This is the face round the keys and digits of a cooking timer, on a stainless control panel in a greasy kitchen. A clear film will cover it, and the cook presses the keys through that film.

Positions are from the panel's middle, x to the right and y up:
- It lies on flat steel and must hide the board's four fixings at (±51, ±46).
- Six round key caps, 11 mm across, at (±19, -9), (±12, -36) and (±36, -36). They end 2 mm ahead of the steel.
- Four 3 mm lamps at (±12, -24) and (±36, -24), ending 1.7 mm ahead of the steel.
- A red window, 89.8 x 29.8 x 2, centred at (0, 18).
- Flat room on the steel: 130 x 130.
- 600 a year.

Thickness comes first. The key caps end 2 mm ahead of the steel, so a 2 mm panel brings its front level with caps and window, and the film lies flat over all three.

Black acrylic suits it: it carries no load, it hides the steel behind, and a laser cuts the outline and all openings in one pass with clean edges and no tool.

The key holes are 14 mm. That leaves 1.5 mm round each cap, where the film can flex when a key is pressed. Lamp holes are 4.8 mm, 0.9 mm clear all round. The window's opening is 90 x 30, which leaves it 0.1 mm a side. At 119 x 114 the panel covers the four fixings and stays inside the flat room. Its corners are rounded to 1 mm.

The model, in CadQuery:

```python
"""Timer panel."""

import cadquery as cq

DIAL_T = 2
TIMER_W = 119
TIMER_H = 114
WINDOW_W, WINDOW_H, WINDOW_UP = 90, 30, 18
LAMP_D = 4
KEY_HOLE = 14
KEYS = [(-19, -9), (19, -9), (-36, -36), (-12, -36), (12, -36), (36, -36)]  # from the middle of the timer
LAMPS = [(x, y + 12) for x, y in KEYS[2:]]  # one over each key of the lower row

panel = (
    cq.Workplane("XY")
    .rect(TIMER_W, TIMER_H)
    .extrude(DIAL_T)
    .edges("|Z")
    .fillet(1)
)
window = (
    cq.Workplane("XY")
    .center(0, WINDOW_UP)
    .rect(WINDOW_W, WINDOW_H)
    .extrude(DIAL_T)
)
keys = cq.Workplane("XY").pushPoints(KEYS).circle(KEY_HOLE / 2).extrude(DIAL_T)
lamps = cq.Workplane("XY").pushPoints(LAMPS).circle(LAMP_D / 2 + 0.4).extrude(DIAL_T)

result = panel.cut(window).cut(keys).cut(lamps)
```
